We need a cover for the end of the coating machine's frame where the hoist's motor and its cables are. It keeps hands out, and comes off whenever the hoist is serviced.

The opening is 838 mm wide and 762 mm high, between welded and coated steel tubes. Behind it, a tab in each corner holds a captive M6 thread, 28 mm in from both edges of the opening. The cover lies flat against these four points, inside the opening. The threads can shift slightly on their tabs.

Two adhesive cable mounts, 16 mm square, will be stuck to its inner face. From the opening's lower right corner, seen from outside, they are at 21 and 513 mm, and at 45 and 503 mm.

One person takes it off and holds it while undoing the last screw, so keep it under 12 kg. Dry laboratory air, 25 a year.

With four fixing points in one plane, a flat sheet is enough. I cut it by laser from DC01 steel, 832 x 756 x 2 mm, and powder coat it.

It is 3 mm smaller than the opening on every side. A gap of 1 mm would take up the coating, but not the inaccuracy of a welded frame: it is 2 mm in all, and an opening of this size can come out 2 to 3 mm too small, with weld beads in its corners. The holes lie 28 mm in from the opening's edges, and so 25 mm from the panel's own. A 3 mm gap still keeps fingers out.

Thickness is a matter of weight. At 2 mm the panel weighs 0.832 x 0.756 x 0.002 m x 7,850 kg/m³ = 9.9 kg, and its handle adds about 0.1 kg. At 3 mm it would be 15 kg, over the limit for one person.

The usual 7 mm holes, half a millimetre clear round an M6 screw, would be too tight for the same welded frame, as the tabs move with its tubes: in an opening 3 mm too small both ways, each thread lies 1.5 mm off both ways, or 2.1 mm in all. So the four holes are 10 mm, 2 mm clear round the screw, with an 18 mm washer under each head; the thread's own shift gives the rest. The pattern is symmetrical, so the bare panel can go in either way up and either way round. The rest of the inner face is plain and gives the cable mounts a flat to stick to.

A bare flat panel would give no grip to the person who must hold it, as no finger fits behind its edge. So it has a bow handle outside, on M5 screws through two 5.5 mm holes, one above the other, 60 mm over and under the panel's centre. The pattern stays symmetrical. The laser leaves the outer edges sharp, and hands carry the panel by them, so they are broken by 0.4 mm on both faces before coating.

The part in FreeCAD (millimetres):

```python
"""Side panel. The origin is the opening's lower left corner, seen from outside, at the panel's inner face; z points outward."""

import FreeCAD as App
import Part
from FreeCAD import Vector


def grid(us, vs):
    return [(u, v) for u in us for v in vs]


DEPTH = 940
RAIL_H = 51
SKID_H, FRAME_TOP = 76, 940
SILL, LINTEL = SKID_H + RAIL_H, FRAME_TOP - RAIL_H  # bottom and top of the opening, over the floor
TAB_HOLE = 28
PANEL_T = 2
GAP = 3  # on every side, for the inaccuracy of the welded frame
HANDLE_HALF = 60  # from the panel's centre to each of the handle's screws
EDGE_BREAK = 0.4  # on the outer edges, by which hands carry the panel


def tab_panel(w, h):
    """A flat panel with holes for a handle, for an opening of w x h with a tab in each corner."""
    plate = Part.makeBox(w - 2 * GAP, h - 2 * GAP, PANEL_T, Vector(GAP, GAP, 0))
    corners = [e for e in plate.Edges if e.BoundBox.ZLength > PANEL_T / 2]
    plate = plate.makeFillet(2, corners)
    rims = [e for e in plate.Edges if e.BoundBox.ZLength < PANEL_T / 2]
    plate = plate.makeChamfer(EDGE_BREAK, rims)
    holes = [
        Part.makeCylinder(10 / 2, PANEL_T, Vector(x, y, 0))
        for x, y in grid((TAB_HOLE, w - TAB_HOLE), (TAB_HOLE, h - TAB_HOLE))
    ]
    holes += [  # for the handle's M5 screws
        Part.makeCylinder(5.5 / 2, PANEL_T, Vector(x, y, 0))
        for x, y in grid([w / 2], (h / 2 - HANDLE_HALF, h / 2 + HANDLE_HALF))
    ]
    return plate.cut(holes)


panel = tab_panel(DEPTH - 2 * RAIL_H, LINTEL - SILL)

result = panel
Part.show(result)
```
